Rain and wash water must not creep under a drone's canopy. Please design the seal for one stretch of its rim, between two neighbouring arms. Each machine has four such stretches, so 1,200 a year.

The datum is the machine's centre, with the arms at headings 0 and 60 degrees. The outside of the rim runs straight across heading 30, at 176 mm from the centre. Over each arm it steps out into a lobe 58 mm wide that ends at 218 mm, with 6 mm corner radii. The canopy's wall is 2 mm thick.

Below lies a flat aluminium plate, whose edge stands 2 mm outside the rim all along. With the canopy screwed down, 2 mm remains between rim and plate. The canopy is thin plastic and must not bow between its few screws.

At each arm a rubber seal takes over, 20.7 mm to either side of the arm's centreline. The canopy comes off for service.

A thin canopy with few screws can only press lightly, so the seal has to be soft. I use closed-cell foam, 3 mm thick; open cells would soak up water and pass it on at so light a squeeze. The 2 mm gap squeezes it by a third, which also takes up some waviness in the rim.

The strip is 6 mm wide. The 2 mm wall lands in its middle, with 2 mm to spare on each side for a canopy that sits slightly off. Its outer edge is flush with the plate's edge, so the plate itself shows where to stick it.

It follows the rim in one piece: out of one lobe, along the flank and into the next lobe. That leaves no joint at the corners, where water would collect. The two ends are cut parallel to the arms at 20.7 mm from their centrelines, so they butt against the rubber seals.

The outline is cut flat from sheet by laser, which needs no tool for this long, thin shape.

CAD program (CadQuery, mm):

```python
"""Flank gasket."""

import math
import cadquery as cq

ARM_COUNT = 6
SEAT_H = 38.1
RIM_GASKET_T = 3
RIM_MARGIN = 2
CANOPY_WALL = 2
CANOPY_EDGE = 6
CANOPY_APOTHEM = 176
LOBE_R, LOBE_W = 218, 58
NOTCH_W = 40
SEAL_SQUEEZE = 0.7
SIDES = (1, -1)


def polar(radius, heading):
    return radius * math.cos(math.radians(heading)), radius * math.sin(math.radians(heading))


def rim_plate(margin):
    """The canopy's rim at the flanks, grown by margin."""
    corner_r = (CANOPY_APOTHEM + margin) / math.cos(math.pi / ARM_COUNT)
    plate = cq.Workplane("XY").polygon(ARM_COUNT, 2 * corner_r).extrude(RIM_GASKET_T)
    lobe = (
        cq.Workplane("XY")
        .rect(2 * (LOBE_R + margin), LOBE_W + 2 * margin)
        .extrude(RIM_GASKET_T)
        .edges("|Z")
        .fillet(CANOPY_EDGE + margin)
    )
    for k in range(ARM_COUNT // 2):
        plate = plate.union(lobe.rotate((0, 0, 0), (0, 0, 1), 360 / ARM_COUNT * k))
    return plate


SEAL_ARCH = (NOTCH_W / 2 + SEAL_SQUEEZE, SEAT_H / 2 + SEAL_SQUEEZE)
heading = 30

# The sector between two arms, clear of the seal arches
apex = polar(SEAL_ARCH[0] / math.sin(math.pi / ARM_COUNT), heading)
ends = []
for side in SIDES:
    dx, dy = polar(2 * LOBE_R, heading + side * 180 / ARM_COUNT)
    ends.append((apex[0] + dx, apex[1] + dy))
sector = cq.Workplane("XY").polyline([apex, *ends]).close().extrude(RIM_GASKET_T)

strip = (
    rim_plate(RIM_MARGIN)
    .cut(rim_plate(-CANOPY_WALL - RIM_MARGIN))
    .intersect(sector)
)

result = strip
```
